Two air controllers ride on a robot, one outside each gantry post. This part holds one, and the same part must serve both ends.

- Controller: 64 wide, 230 high, 188 deep, about 3 kg, standing upright and facing forward.
- Its underside has M4 threads on the centreline, 40 and 150 mm behind the front.
- On the front, measured up from its base: air outlet at 22, 16 mm right of the centreline; vacuum valve at 22, 16 mm left of it; gauge of 45 mm diameter at 64, knob at 118. All must be seen and reached; the outlet projects 32 mm, the valve 22 mm, and each is up to 16.2 mm across.
- At the back, the air inlet is 60 mm up.
- It is lifted out upward for service.
- Each post has a steel bracket, 2 mm thick, whose flat outer face is 120 deep and 200 high. The part joins its outer face for good, on its left or right side, with its underside level with the bracket's lower edge. Four M4 screws are then driven through that face from outside, the lower two 120 mm above this edge.
- It may reach 110 mm out from the bracket.
- Knocks from passing hands; 600 a year.

The controller drops in from above with its outlet, vacuum valve and gauge sticking out, so the front wall needs a notch open at the top. The notch is 66 mm wide and starts 10 mm above the underside, below the outlet.

The cradle is an open tray, 98 wide and 196 deep, cut and bent from one 1.5 mm HC420LA sheet. Both side walls are 95 mm high, so either can be spot-welded to a bracket and one part serves both ends. The rear wall is only 25 mm high and leaves the air inlet free. The front wall is 82 mm high.

Two M4 screws through the floor hold the controller 5 mm off the middle. At the worse end its weight acts 54 mm from the welded wall, of which the bracket backs 120 mm: 29.4 × 54 / (120 × 1.5² / 6) = 35 MPa at the floor's bend, low for this steel. A knock is not: taken as 50 N outward at the controller's top, it adds 50 × 230 / 45 = 256 MPa, and the 291 MPa together pass DC01's yield, which is 280 MPa at most. The sheet is therefore HC420LA, which yields at 420 MPa or more. Powder coat follows welding.

The front wall must take a knock too. The notch leaves two strips, 14 and 18 mm wide, each bent up with a 0.3 mm gap to its side wall. Left free, the narrower one would fail: 50 N at its top gives 50 × 72 / (14 × 1.5² / 6) = 686 MPa. Both front corners are therefore welded up to the front wall's top, and ground flush before coating. Each strip is then held along its side: 50 N at the wider one's free top corner gives 50 × 18 / (18 × 1.5² / 6) = 133 MPa, even if no more of its height bears than its width. The walls' free top corners are rounded to 5 mm, because hands pass there and square sheet corners would scratch them.

The model, in FreeCAD:

```python
"""Cradle. The origin is at the underside, in the middle of the front wall's outer face, and y runs to the back; CASE_AT is the middle of the controller's front edge, at its base."""

import math
import FreeCAD as App
import Part
from FreeCAD import Vector

SIDES = (-1, 1)
CLEAR = {3: 3.4, 4: 4.5, 5: 5.5, 6: 6.6, 8: 9}

SHEET, BEND_R = 1.5, 1.5
CRADLE_W, CRADLE_D, CRADLE_H, CRADLE_FRONT_H, CRADLE_REAR_H, CRADLE_OPEN, CRADLE_SILL = 98, 196, 95, 82, 25, 66, 10
TOP_R = 5  # on the walls' free top corners
CASE_AT = Vector(-5, 3, SHEET)
CASE_SCREWS = [Vector(0, y, -SHEET) for y in (40, 150)]


def block(x0, x1, y0, y1, z0, z1):
    corner = Vector(min(x0, x1), min(y0, y1), min(z0, z1))
    return Part.makeBox(abs(x1 - x0), abs(y1 - y0), abs(z1 - z0), corner)


def folded(start, across, width, height, way, t=SHEET, r=BEND_R):
    """Bent sheet, width wide over its outside, with a leg of the given height at each end; way is its extrusion."""
    def at(u, v):
        return start + across * u + Vector(0, 0, v)

    def line(a, b):
        return Part.makeLine(at(*a), at(*b))

    def arc(a, b, c):
        return Part.Arc(at(*a), at(*b), at(*c)).toShape()

    c = r + t
    outer = c - c * math.sqrt(0.5)
    inner = c - r * math.sqrt(0.5)
    section = Part.Wire([
        line((0, height), (0, c)),
        arc((0, c), (outer, outer), (c, 0)),
        line((c, 0), (width - c, 0)),
        arc((width - c, 0), (width - outer, outer), (width, c)),
        line((width, c), (width, height)),
        line((width, height), (width - t, height)),
        line((width - t, height), (width - t, c)),
        arc((width - t, c), (width - inner, inner), (width - c, t)),
        line((width - c, t), (c, t)),
        arc((c, t), (inner, inner), (t, c)),
        line((t, c), (t, height)),
        line((t, height), (0, height)),
    ])
    return Part.Face(section).extrude(way)


def corners(wall, z):
    """The edges through the wall's thickness at height z."""
    return [e for e in wall.Edges
            if abs(e.CenterOfMass.z - z) < 0.01 and abs(e.Length - SHEET) < 0.01]


half, corner, gap = CRADLE_W / 2, BEND_R + SHEET, 0.3  # the gap at each front corner is welded up, and ground flush
leg = corner + 1  # the flat walls stand on the bends from here

# base, with its bends
side_bends = folded(Vector(-half, leg, 0), Vector(1, 0, 0), CRADLE_W, leg, Vector(0, CRADLE_D - 2 * leg, 0))
end_bends = folded(Vector(-half + leg, 0, 0), Vector(0, 1, 0), CRADLE_D, leg, Vector(CRADLE_W - 2 * leg, 0, 0))

# front wall and its notch
front = block(-half, half, 0, SHEET, leg, CRADLE_FRONT_H)
front = front.cut(block(-CRADLE_OPEN / 2 - 2, CRADLE_OPEN / 2 - 2, 0, SHEET, CRADLE_SILL, CRADLE_H))
front = front.makeFillet(2, corners(front, CRADLE_SILL))
front = front.makeFillet(TOP_R, [e for e in corners(front, CRADLE_FRONT_H) if abs(e.CenterOfMass.x) < half - 1])

# rear wall
rear = block(-half + leg, half - leg, CRADLE_D - SHEET, CRADLE_D, leg, CRADLE_REAR_H)
rear = rear.makeFillet(TOP_R, corners(rear, CRADLE_REAR_H))

# side walls
walls = [front, rear]
for s in SIDES:
    side = block(s * half, s * (half - SHEET), SHEET + gap, CRADLE_D, leg, CRADLE_H)
    walls.append(side.makeFillet(TOP_R, corners(side, CRADLE_H)))

cradle = side_bends.multiFuse([end_bends] + walls)
for p in CASE_SCREWS:
    cradle = cradle.cut(Part.makeCylinder(CLEAR[4] / 2, SHEET, CASE_AT + p))

result = cradle.removeSplitter()
Part.show(result)
```
